- It joins two driven wheels and their gear in a small floor robot.
- x counts from the axle's middle, in mm.
- Wheels: pressed on from both ends. Blind bores of 2.98, from |x| 15.7 to 22.
- Bearings: plain holes of 3.15 in nylon, |x| 12.8 to 15, split along the axle, which is laid in with gear and wheels on it.
- Crown gear: pushed on from the -x end. Its tight bore of 3.96 covers x 6 to 12.75; towards -x it narrows to 3.3 in a step at x 6, then widens slightly. That step needs a stop.
- Load: up to 3.2 N on one tyre at x ±20, and 51 mN m when the tyres slip.
- 148 rpm, greased, indoors.
- Nothing may turn on the axle or creep along it.
- A year's need is 50,000.

The gear must pass over one wheel seat without scraping it and then sit tight, so its seat has to be thicker than the ends. I start from 4 mm wire and reduce both ends to 3 mm in the header. Little material is lost, and C10C forms easily. Nickel plating guards against rust.

The thick part runs from x 6 to 12. Its shoulder at x 6 stops the gear, and it ends 0.8 mm before the bearing. The axle is 44 mm long, so each end meets the floor of a wheel's blind bore, and the track is set without a gauge.

Stress is low. In bending it is 3.2 x 6.1 / 2.65 mm³ = 7 MPa, and in torsion, with slipping tyres, 51 x 16 / (π x 3³) = 10 MPa. The bearings set the diameter, not strength. Straight knurls under gear and wheels carry the torque; the journals between stay plain.

CAD program (OpenSCAD, mm):

```openscad
// Axle. It stands along z with its -x end at z = 0, so z = x + 22.
// The knurls are drawn plain; they run from z 0.5 to 5.5, 28.5 to 33.5 and 38.5 to 43.5.

$fn = 96;

AXLE_D = 3;
CROWN_SEAT_D = 4;
CROWN_SEAT_X = 6;
CROWN_SEAT_L = 6;
TYRE_W = 7;
TRACK = 40;
WHEEL_END = 1.5;
AXLE_L = TRACK + TYRE_W - 2 * WHEEL_END;
AXLE_SEAT = AXLE_L / 2 + CROWN_SEAT_X;

// A chamfered shaft with a thicker part from start to end, whose shoulder at start stops the gear.
module shaft(d, length, middle_d, start, end) {
    r = d / 2;
    middle = middle_d / 2;
    rotate_extrude()
        polygon([
            [0, 0], [r - 0.3, 0], [r, 0.3], [r, start],
            [middle - 0.1, start], [middle, start + 0.1],
            [middle, end - 0.1], [middle - 0.1, end],
            [r, end], [r, length - 0.3], [r - 0.3, length], [0, length]
        ]);
}

shaft(AXLE_D, AXLE_L, CROWN_SEAT_D, AXLE_SEAT, AXLE_SEAT + CROWN_SEAT_L);
```
